When someone forces a finger of this motorised toy hand, the worm wheel must slip on its axle before any gear tooth breaks. The wheel is a nylon ring, already fixed. Design the part inside it.

- Axle: a cross, 4.70 mm over arms 1.84 mm thick; its axis is the datum.
- Ring bore: 18 mm across its crests, with 32 adjoining notches, 0.5 mm deep, whose flanks slope at about 30°. The ring is 7.6 mm wide and 21 mm across its outside, with gear teeth round the middle 3.6 mm.
- Posts stand 4.1 mm to each side of the ring's mid-plane.
- Slip torque: about 0.18 N·m, equal both ways, with friction of 0.2 against the nylon.
- At rest it must lie unstrained, wherever it stops, so that it keeps its force for years.
- It also keeps the ring centred.
- Speed about 12 rpm, dry, indoors.
- 80,000 a year.

The torque calls for 0.18/(4 x 0.009) = 5 N at each of four noses. I put the springs into the hub itself, as one acetal moulding with a pin gate. Acetal springs well and doesn't gall on nylon.

Four spokes, 2 mm wide, end 0.1 mm inside the ring's crests and centre it. From two of them an arm curves to each side and carries a nose with 30° ramps. The noses reach a radius of 9.46 mm in notches of 9.5 mm, so at rest they touch nothing hard. To slip, each moves in by 0.46 mm.

An arm is 1.2 mm thick, 6.4 mm wide and about 8.7 mm long to its nose. As an arc of 60° and 8.2 mm radius, pressed straight in, it has 15 N/mm, so 6.9 N at slip. But the ring also drags each nose sideways, with tan(30° + 11.3°) = 0.88 of the force that presses it in. On two arms the drag points toward the root and wedges the nose outward, so that force rises to 13.7 N; on the other two it falls to 4.6 N. In a rigid ring that would give 2 x (13.7 + 4.6) x 0.88 x 0.009 = 0.29 N·m, equal both ways, with a bending stress of about 34 MPa, half of acetal's yield.

But the ring gives too. Once its nylon has settled in room air, it has only about 1200 MPa, and has grown by 0.04 mm more in radius than the hub. The noses press it oval. Its wall, with the rim under the teeth, has a second moment of about 1.9 mm⁴ at 10 mm radius. So 3.3 N at each nose moves it in by 0.1 x 3.3 x 10³/(1200 x 1.9) = 0.14 mm at the two spokes that carry the arms, where it comes to rest on them. By then it has moved out by 0.10 mm at the noses. That leaves 0.46 - 0.04 - 0.10 = 0.32 mm for the arms, and the hub slips at about 0.29 x 0.32/0.46 = 0.20 N·m.

That is a tenth above the 0.18 asked for, and within the spread of friction and moulding, so the arms stay 1.2 mm thick. At 1.0 mm the same sum gives only 0.11 N·m, and the finger would give way too early.

The torque hangs on the nylon: a ring dry from its mould is stiffer, and holds on to about 0.25 N·m. So the first hubs must be measured in rings that have lain in room air for some weeks. The mould's cores behind the arms should be inserts, so that the arms can then be made thinner or thicker.

The centre is a 7.2 mm boss, 7.6 mm long, with a cross hole that is flared at both mouths.

The model, in OpenSCAD:

```openscad
// Clutch hub. Four spokes centre the wheel; from two of them a spring arm curves to each side.

$fn = 96;

U = 8;                          // length of the cross hole's cutter
PLAY = 0.1;                     // the spokes end this far inside the ring's crests, the arms twice as far
CROSS = 4.74;                   // the cross hole that takes the axle
CROSS_ARM = 1.86;
CROSS_GRIP = 4.66;              // over one pair of its arms: the hub springs oval, and slides on by hand
SEAT = 2.8;                     // a wall so deep needs no draft: there a cross hole grips
FLARE = 3;                      // draft of the cross hole's mouths
WIDE_FACE = 7.6;

CLUTCH_D = 21;
CLUTCH_BORE = 18;
NOTCH = 0.5;
RAMP = 30;
HUB_W = 6.4;
SPOKE = 2;
ARM_T = 1.2;
NOSE_AT = 67.5;

land = CLUTCH_BORE / 2 - PLAY;
arm = CLUTCH_BORE / 2 - 2 * PLAY;

// One wall of the cross hole, from bottom to top: straight at the seat, flared at the mouths.
function wall(half) =
    let (wide = half + (U / 2 - SEAT) * tan(FLARE))
    [[wide, -U / 2], [half, -SEAT], [half, SEAT], [wide, U / 2]];

// A slot along y with round ends, `across` long.
module slot(across) {
    side = wall(CROSS_ARM / 2);
    intersection() {
        rotate_extrude()
            polygon(concat([[0, -U / 2]], wall(across / 2), [[0, U / 2]]));
        rotate([90, 0, 0])
            linear_extrude(2 * across, center = true)
                polygon(concat(side, [for (p = side) -p]));
    }
}

// The cutter of a cross hole that measures CROSS along x and CROSS_GRIP along y.
module axle_hole() {
    slot(CROSS_GRIP);
    rotate([0, 0, 90]) slot(CROSS);
}

// A nose that points along x, with its ramps.
module vee(tip, deep) {
    half = deep / tan(RAMP);
    polygon([[tip, 0], [tip - deep, half], [tip - deep, -half]]);
}

module spokes() {
    intersection() {
        difference() {
            circle(land);
            circle(3);
        }
        union() {
            square([CLUTCH_D, SPOKE], center = true);
            square([SPOKE, CLUTCH_D], center = true);
        }
    }
}

module spring_arms() {
    difference() {
        circle(arm);
        circle(arm - ARM_T);
        square([2 * arm * cos(NOSE_AT + 10.5), CLUTCH_D], center = true);
    }
    for (angle = [NOSE_AT, -NOSE_AT], turn = [0, 180])
        rotate(angle + turn)
            vee(CLUTCH_BORE / 2 + NOTCH - 0.04, 0.85);
}

difference() {
    union() {
        linear_extrude(HUB_W, center = true) {
            spokes();
            spring_arms();
        }
        cylinder(h = WIDE_FACE, r = 3.6, center = true);
    }
    axle_hole();
}
```
